This is the piece that joins a syringe to a sterile throwaway filter and closes the housing over its discs. The outlet half, in tinted ABS, is settled. Measure from its stop shoulder, Ø28.8 to 31.6. A Ø28.8 spigot runs 1.9 mm upstream from there, its last 0.5 mm coning down to Ø28.1. On its end lie a 0.12 mm membrane and then a 0.38 mm glass mat, both Ø28. Pinch them outside Ø25, crushing the mat by 0.18 mm, and spread the liquid over the rest.

The syringe needs a female Luer lock: 6% socket at least 7.5 mm deep, mouth Ø4.243 to 4.343 as for a semi-rigid resin, hub Ø6.73 at most, two lugs 7.78 mm across, 2.7 to 3.5 mm wide and at most 1.2 mm thick. Users must see air inside. Expect water at 4.5 bar, 285 N on the joint, 5 to 50 °C, and gamma or ethylene oxide. Yearly need: 5 million.

Users look through this half, and it has to fuse with tinted ABS, so it is clear ABS, injection moulded and welded ultrasonically.

The Ø28.4 pocket leaves the discs 0.2 mm a side and the spigot 0.2 mm tight, which is what melts. The lip stops the shoulder. The clamp ring lies 1.90 + 0.50 − 0.18 = 2.22 mm upstream of it. A trap 0.3 mm deep inside the lip has 26 mm³ of room for about 20 mm³ of melt. The skirt is 2.2 mm thick against prying.

The floor thickens from 1.6 mm at its edge to 2.3 mm at the hub, where an unrestrained plate would bend hardest. Its inside is a shallow cone that spreads the liquid, with eight ribs 0.1 mm clear of the mat to limit its lift.

The socket is Ø4.30 at the mouth, formed by one pin so that no seam crosses the seal. The lugs are undercut, so two splits form them and the hub. Their crests keep to the limits, but they reach 1.3 mm thick where they run out into the hub, so gauge them.

CAD program (CadQuery, mm):

```python
"""Inlet half. z runs downstream from the outer edge of its face; the brief's stop shoulder lands at z = SKIRT_Z, 4.1."""

from math import asin, cos, degrees, radians, sin, tan
import cadquery as cq

DRAFT = tan(radians(1))
FINE_DRAFT = tan(radians(0.6))
EDGE_R, ROOT_R = 0.2, 0.3
DISC_D, OPEN_D = 28, 25
MEMBRANE_T, PREFILTER_T = 0.12, 0.38
CRUSH = 0.18  # of the glass mat under the clamp ring, set by the weld's stop
POCKET_D, POCKET_LEAD_IN = DISC_D + 0.4, 0.15  # the bore of the inlet half's skirt
LAND_Z = 2.2
MEMBRANE_Z = LAND_Z - MEMBRANE_T
PREFILTER_Z = MEMBRANE_Z - PREFILTER_T
CLAMP_Z = PREFILTER_Z + CRUSH
TAPER = 0.06
MOUTH_D, MOUTH_LEAD_IN = 4.3, 0.3
HUB_D, HUB_L, HUB_BLEND = 6.2, 9.8, 0.8
LUGS, LUG_D, LUG_W, LUG_T = 2, 7.78, 3.5, 1.2  # the bearing face is LUG_T from the mouth, at the crest's middle
LUG_SET_BACK, LUG_NOSE_R, LUG_BLEND = 0.2, 0.5, 0.8
LUG_START, LUG_END = -50, 54  # degrees round the hub, from the blunt leading end to the end of the run-out
LUG_LEAD_IN, LUG_DRAFT, LUG_RAMP = 10, 5, 6  # degrees; the bearing face climbs like a right-hand thread
INLET_D, SKIRT_Z = 32.8, 4.1
PARTING_Z = 1.9  # the rim's widest line
INLET_CONE = 1.2  # the rise of its face from the edge to the hub
INLET_WALL, THROAT_Z = 1.5, 1.1  # the chamber's floor at its edge and at the socket
RIBS, RIB_START, RIB_W = 8, 2.8, 0.5
RIB_Z = PREFILTER_Z - 0.1  # clear of the mat
LIP_T, TRAP_DEPTH = 1, 0.3


def corner(r, z):
    """The corner of a half section nearest to radius r and height z."""
    return cq.selectors.NearestToPointSelector((r, z, 0))


def polar(r, angle):
    return r * cos(radians(angle)), r * sin(radians(angle))


def make_lug():
    """A lug at the hub's mouth: it thickens from its leading end, and runs out into the hub like a thread."""
    foot, crest, half = HUB_D / 2 - EDGE_R, LUG_D / 2, degrees(asin(LUG_W / LUG_D))
    first, last = polar(crest, -half), polar(crest, half)
    front, lead_in = LUG_SET_BACK - HUB_L, (LUG_D - foot) * tan(radians(LUG_LEAD_IN))
    bearing = cq.Plane(
        origin=(crest, 0, LUG_T - HUB_L),
        normal=(tan(radians(LUG_DRAFT)), -tan(radians(LUG_RAMP)), 1),
    )
    above = cq.Workplane(bearing).rect(4 * LUG_D, 4 * LUG_D).extrude(LUG_D)
    ring = (
        cq.Workplane("XZ")
        .polyline([(foot, front), (LUG_D, front + lead_in), (LUG_D, 0), (foot, 0)])
        .close()
        .revolve(360, (0, 0, 0), (0, 1, 0))
    )
    return (
        cq.Workplane("XY", origin=(0, 0, -HUB_L))
        .moveTo(*first)
        .threePointArc((crest, 0), last)
        .lineTo(*polar(foot, LUG_END))
        .lineTo(0, 0)
        .lineTo(*polar(foot, LUG_START))
        .close()
        .extrude(2 * LUG_T)
        .edges(cq.selectors.NearestToPointSelector((*last, LUG_T - HUB_L))).fillet(LUG_BLEND)
        .edges(cq.selectors.NearestToPointSelector((*first, LUG_T - HUB_L))).fillet(LUG_NOSE_R)
        .cut(above)
        .intersect(ring)
    )


def make_rib():
    """A radial rib in the inlet chamber: it stiffens the floor and keeps the discs from lifting far."""
    return (
        cq.Workplane("XZ")
        .polyline([
            (RIB_START, THROAT_Z - EDGE_R), (OPEN_D / 2, INLET_WALL - EDGE_R), (OPEN_D / 2, RIB_Z),
            (RIB_START + EDGE_R, RIB_Z),
        ])
        .close()
        .extrude(RIB_W / 2, both=True)
    )


rim, hub, edge, mouth, pocket = INLET_D / 2, HUB_D / 2, OPEN_D / 2, MOUTH_D / 2, POCKET_D / 2
lip, trap_z = rim - LIP_T, SKIRT_Z - TRAP_DEPTH
throat = mouth - (HUB_L + THROAT_Z) * TAPER / 2
section = (
    cq.Sketch()
    .polygon([
        (mouth, -HUB_L), (hub, -HUB_L), (hub + (HUB_L - INLET_CONE) * FINE_DRAFT, -INLET_CONE),  # hub
        (edge, (edge - rim) * DRAFT), (rim - PARTING_Z * DRAFT, 0), (rim, PARTING_Z),  # face and rim
        (rim - (SKIRT_Z - PARTING_Z) * FINE_DRAFT, SKIRT_Z), (lip, SKIRT_Z),  # skirt and lip
        (lip - TRAP_DEPTH * DRAFT, trap_z), (pocket + (trap_z - CLAMP_Z) * FINE_DRAFT, trap_z),  # trap
        (pocket, CLAMP_Z), (edge, CLAMP_Z),  # pocket and clamp ring
        (edge - EDGE_R, INLET_WALL), (hub, THROAT_Z), (throat, THROAT_Z),  # chamber
        (mouth, -HUB_L),
    ])
    .reset()
    .vertices(corner(hub, -INLET_CONE)).fillet(HUB_BLEND).reset()
    .vertices(corner(rim, 0) + corner(hub, -HUB_L) + corner(throat, THROAT_Z)).fillet(EDGE_R).reset()
    .vertices(corner(edge, CLAMP_Z) + corner(edge - EDGE_R, INLET_WALL)).fillet(EDGE_R).reset()
    .vertices(corner(pocket, CLAMP_Z)).fillet(ROOT_R).reset()
    .vertices(corner(pocket, trap_z)).chamfer(POCKET_LEAD_IN).reset()
    .vertices(corner(mouth, -HUB_L)).chamfer(MOUTH_LEAD_IN).reset()
)
inlet = cq.Workplane("XZ").placeSketch(section).revolve(360, (0, 0, 0), (0, 1, 0))

lug = make_lug()
for i in range(LUGS):
    inlet = inlet.union(lug.rotate((0, 0, 0), (0, 0, 1), 90 + i * 360 / LUGS))

rib = make_rib()
for i in range(RIBS):
    inlet = inlet.union(rib.rotate((0, 0, 0), (0, 0, 1), (i + 0.5) * 360 / RIBS))

result = inlet
```
